Each of twelve stator teeth, 30° apart, needs an insulating former for 33 turns of enamelled wire, 1.2 mm over the enamel, in a 400 V motor of insulation class F. The tooth is 6.8 mm wide and 98 mm long, and the room along it runs from its shoe at 24 mm from the shaft axis to the yoke at 41 mm; neighbouring formers may not cross the line midway between teeth. A connection board lies 6 mm beyond one end of the core, and takes the wire's start and finish upright in holes 40.4 mm out along the tooth and 3 mm to either side of its middle; the former slides on from the yoke's side, is impregnated with resin, and is needed 120,000 times a year.

Class F heat and thin walls point to glass-filled PPS, and 120,000 a year pays for a mould with two slides.

The part is 16.8 mm high, 0.1 mm short of shoe and yoke. Its passage is 7.0 × 98.6 mm at the yoke end and opens by 0.5° of draft, so the side walls go from 1.05 to 0.9 mm.

Between the cheeks there is 14.7 mm, enough for a first layer of twelve turns. The slot narrows toward the bore, so the cheek there is 12.5 mm wide and the one at the yoke 20.6 mm. Both stay inside the midway line, and thin toward their edges so that the slides draw.

The cheeks reach 6 mm past the core, which covers four layers of wire at the ends and gives the board its seat. Two slots, 1.25 mm wide, hold the wire's ends upright under the board's holes.

The model, in FreeCAD:

```python
"""Bobbin.

It stands on Z, along its tooth; z = 0 is its end at the bore, 24.1 mm from the shaft's axis.
X is across the tooth, and Y runs along the core from its middle, toward the connection board.
"""

import math
import FreeCAD as App
import Part
from FreeCAD import Vector

STACK = 98
SHOE_BACK = 24
TOOTH_W = 6.8
YOKE_IN = 41
BOBBIN_WALL, BOBBIN_END, BOBBIN_R, CHEEK_T, CHEEK_OVER, BOBBIN_PLAY, BOBBIN_DRAFT = 1.05, 1.35, 1, 1.05, 6, 0.1, 0.5
CHEEK_W = (12.5, 20.6)  # at the bore and at the yoke
END_SIDE, END_SLOT = 3, (1.25, 2.6)  # two slots in the outer cheek hold a coil's start and finish upright


def slope(height, degrees):
    return height * math.tan(math.radians(degrees))


BOBBIN_IN = SHOE_BACK + BOBBIN_PLAY
BOBBIN_H = YOKE_IN - BOBBIN_PLAY - BOBBIN_IN
PASSAGE = (TOOTH_W + 2 * BOBBIN_PLAY, STACK + 6 * BOBBIN_PLAY)
SPOOL = (PASSAGE[0] + 2 * BOBBIN_WALL, STACK + 2 * BOBBIN_END)
CHEEK_L = STACK + 2 * CHEEK_OVER
END_Z = BOBBIN_H - CHEEK_T / 2


def rectangle(width, length, z):
    x, y = width / 2, length / 2
    return Part.makePolygon([Vector(-x, -y, z), Vector(x, -y, z), Vector(x, y, z), Vector(-x, y, z), Vector(-x, -y, z)])


def upright_edges(shape):
    return [e for e in shape.Edges if e.BoundBox.XLength < 0.001 and e.BoundBox.YLength < 0.001]


def bobbin_passage():
    grow = 2 * slope(BOBBIN_H, BOBBIN_DRAFT)
    bore_end = rectangle(PASSAGE[0] + grow, PASSAGE[1] + grow, 0)
    yoke_end = rectangle(PASSAGE[0], PASSAGE[1], BOBBIN_H)
    return Part.makeLoft([bore_end, yoke_end], True, True)


def cheek(width, back, way):
    """A cheek, its section thinner toward its edges so that the slides draw."""
    edge = CHEEK_T - slope(width / 2, BOBBIN_DRAFT)
    points = [(-width / 2, back), (width / 2, back), (width / 2, back + way * edge), (0, back + way * CHEEK_T), (-width / 2, back + way * edge)]
    section = Part.makePolygon([Vector(x, -CHEEK_L / 2, z) for x, z in points + points[:1]])
    return Part.Face(section).extrude(Vector(0, CHEEK_L, 0))


def bobbin_body():
    spool = Part.makeBox(SPOOL[0], SPOOL[1], BOBBIN_H, Vector(-SPOOL[0] / 2, -SPOOL[1] / 2, 0))
    spool = spool.makeFillet(BOBBIN_R, upright_edges(spool))
    body = spool.fuse([cheek(CHEEK_W[0], 0, 1), cheek(CHEEK_W[1], BOBBIN_H, -1)]).removeSplitter()
    corners = [e for e in upright_edges(body) if abs(e.CenterOfMass.y) > CHEEK_L / 2 - 0.01]
    body = body.makeFillet(2, corners)
    return body.cut(bobbin_passage())


bobbin = bobbin_body()
for x in (-END_SIDE, END_SIDE):
    corner = Vector(x - END_SLOT[0] / 2, CHEEK_L / 2 - END_SLOT[1], END_Z - CHEEK_T)
    bobbin = bobbin.cut(Part.makeBox(END_SLOT[0], 2 * END_SLOT[1], 2 * CHEEK_T, corner))

result = bobbin
Part.show(result)
```
